A cutter motor has to hang on the end of a robot's arm, tilt there, and come out quickly for service. Your part joins motor and arm.

Take the motor's axis as z, with zero at the height of the tilt axis, and x toward the robot. The motor is 100 mm round (h6), and smooth from z 15 to −19. The tilt axis runs along y at x 75. Two bushes, 18 mm outside and 20 long, sit there with their outer ends at y −47.7 and 39. The arm plates' inner faces are at y ±50, and the plates end at x 57, short of the motor. Round the tilt axis a second lever lies on the plate at y 50 and brings the face there in to y 41.3. A thrust washer 2 mm thick goes between your part and the face on each side, with 0.6 mm of play in all. From y −47.7 to −39 a lever with a 24 mm hexagonal hole turns your part with up to 119 N m. At the end of its travel a fixed lug meets your underside at z −11, x 43 to 52, y 29 to 39, with about 4 kN.

The tool, 68.5 mm above zero, takes 200 N sideways. Sewage and grit; 60 a year.

The motor must be held all round and still come free, so I use a split ring: 100 mm bore, 118 mm outside, 26 mm high, from z −11 to 15. Opposite the pivot is a 5 mm slit, drawn together by two M5 screws set one above the other. Loosening them frees the motor.

Toward the arm the ring runs into a block 78 mm wide with a round end of 15 mm radius about the tilt axis. The lug meets solid metal beside the bore there.

On the lever's side a hexagon, 24.03 mm across flats, stands out to y −47.7 for a press fit. It carries the 119 N m by shape, not by friction. The 18 mm bush bore runs through it and leaves 3 mm at the flats. That thin wall, and the water, are why I choose stainless 304.

It is milled from plate, bored, then slit. A pocket between the bushes, open below, takes out weight that does no work. Its roof is 5 mm thick under the flat top and thins to 2.2 mm at the round end.

The model, in CadQuery:

```python
"""Clamp."""

import math
import cadquery as cq

HEAD_REACH = 75  # head pivot to spindle axis
PITCH = {2: 0.4, 3: 0.5, 4: 0.7, 5: 0.8, 6: 1, 8: 1.25, 10: 1.5, 14: 2}
CLEAR = {2: 2.4, 3: 3.4, 4: 4.5, 5: 5.5, 6: 6.6, 8: 9}
HEAD_ROOM = {3: 6.5, 4: 8, 5: 9.5, 6: 11}  # counterbores for ISO 4762
LEAD = 0.5  # lead-in chamfer
TIGHT = 0.03  # onto the hexagon, for its press fit in the lever
PLATE_Y = 50
BUSH_D = 18
WASHER_T = 2
END_PLAY = 0.6  # of this part between its two thrust washers; the stack scatters by 0.54 at worst
LEVER_FACE = PLATE_Y - WASHER_T - END_PLAY / 2
LEVER_Y = 39
LEVER_HEX = 24
MOTOR_D = 100
MOTOR_TOP = 15
CLAMP_D, CLAMP_FOOT, CLAMP_SLIT, CLAMP_SCREW_X, CLAMP_SCREW_Z, CLAMP_SEAT = 118, -11, 5, -54.6, (8, -4), 9.5
CLAMP_POCKET, CLAMP_ROOF = (58, 83, -24, 15), 10

SIDES = (-1, 1)


def drilled(y, d, depth):
    """Clamp screw holes that enter at y and run along Y, backwards if depth is negative."""
    return (
        cq.Workplane("XZ", origin=(CLAMP_SCREW_X, y, 0))
        .pushPoints([(0, z) for z in CLAMP_SCREW_Z])
        .circle(d / 2)
        .extrude(-depth)
    )


half, hub = LEVER_Y, MOTOR_TOP
height = hub - CLAMP_FOOT

neck = cq.Workplane("XY", origin=(0, 0, CLAMP_FOOT)).box(
    HEAD_REACH - hub, 2 * half, height, centered=(False, True, False)
)
clamp = (
    cq.Workplane("XY", origin=(0, 0, CLAMP_FOOT))
    .circle(CLAMP_D / 2)
    .extrude(height)
    .union(neck)
    .edges("|Z")
    .edges("<X")
    .fillet(5)
)
clamp = clamp.faces(">Z").edges("not >X").chamfer(1.5)

head = (
    cq.Workplane("XZ")
    .moveTo(HEAD_REACH - hub, hub)
    .lineTo(HEAD_REACH, hub)
    .threePointArc((HEAD_REACH + hub, 0), (HEAD_REACH, -hub))
    .lineTo(55, -hub)
    .lineTo(55, CLAMP_FOOT)
    .lineTo(HEAD_REACH - hub, CLAMP_FOOT)
    .close()
    .extrude(half, both=True)
)
clamp = clamp.union(head)

for s in SIDES:  # the chamfer runs out on the round end
    clamp = clamp.cut(
        cq.Workplane("YZ", origin=(HEAD_REACH - hub, 0, 0))
        .polyline([(s * (half - 1.5), hub), (s * half, hub - 1.5), (s * half, hub)])
        .close()
        .extrude(2 * hub)
    )

hexagon = (
    cq.Workplane("XZ", origin=(HEAD_REACH, -half, 0))
    .polygon(6, 2 * (LEVER_HEX + TIGHT) / math.sqrt(3))
    .extrude(LEVER_FACE - half)
    .edges("|Y")
    .fillet(2.6)
)
clamp = clamp.union(hexagon)

motor = (
    cq.Workplane("XZ")
    .polyline([
        (0, CLAMP_FOOT),
        (MOTOR_D / 2 + LEAD, CLAMP_FOOT),
        (MOTOR_D / 2, CLAMP_FOOT + LEAD),
        (MOTOR_D / 2, hub),
        (0, hub),
    ])
    .close()
    .revolve(360, (0, 0, 0), (0, 1, 0))
)
clamp = clamp.cut(motor)

slit = cq.Workplane("XY", origin=(-CLAMP_D / 2, 0, CLAMP_FOOT)).rect(CLAMP_D, CLAMP_SLIT).extrude(height)
clamp = clamp.cut(slit)

bushes = cq.Workplane("XZ", origin=(HEAD_REACH, half, 0)).circle(BUSH_D / 2).extrude(PLATE_Y + half)
clamp = clamp.cut(bushes)

# pocket between the bushes
x0, x1, y0, y1 = CLAMP_POCKET
pocket = (
    cq.Workplane("XY", origin=(x0, y0, -hub))
    .box(x1 - x0, y1 - y0, CLAMP_ROOF + hub, centered=False)
    .edges("|Z")
    .fillet(6.5)
)
clamp = clamp.cut(pocket)

# The screw's head bears at the seat; its room runs back from there
clamp = clamp.cut(drilled(-CLAMP_SEAT, HEAD_ROOM[5], -30))
clamp = clamp.cut(drilled(-CLAMP_SEAT, CLEAR[5], CLAMP_SEAT))

# A blind thread, with three pitches of core hole below it
core = round(5 - PITCH[5] + 0.001, 1)
clamp = clamp.cut(drilled(CLAMP_SLIT / 2, 5, 9))
clamp = clamp.cut(drilled(CLAMP_SLIT / 2, core, 9 + 3 * PITCH[5]))

result = clamp
```
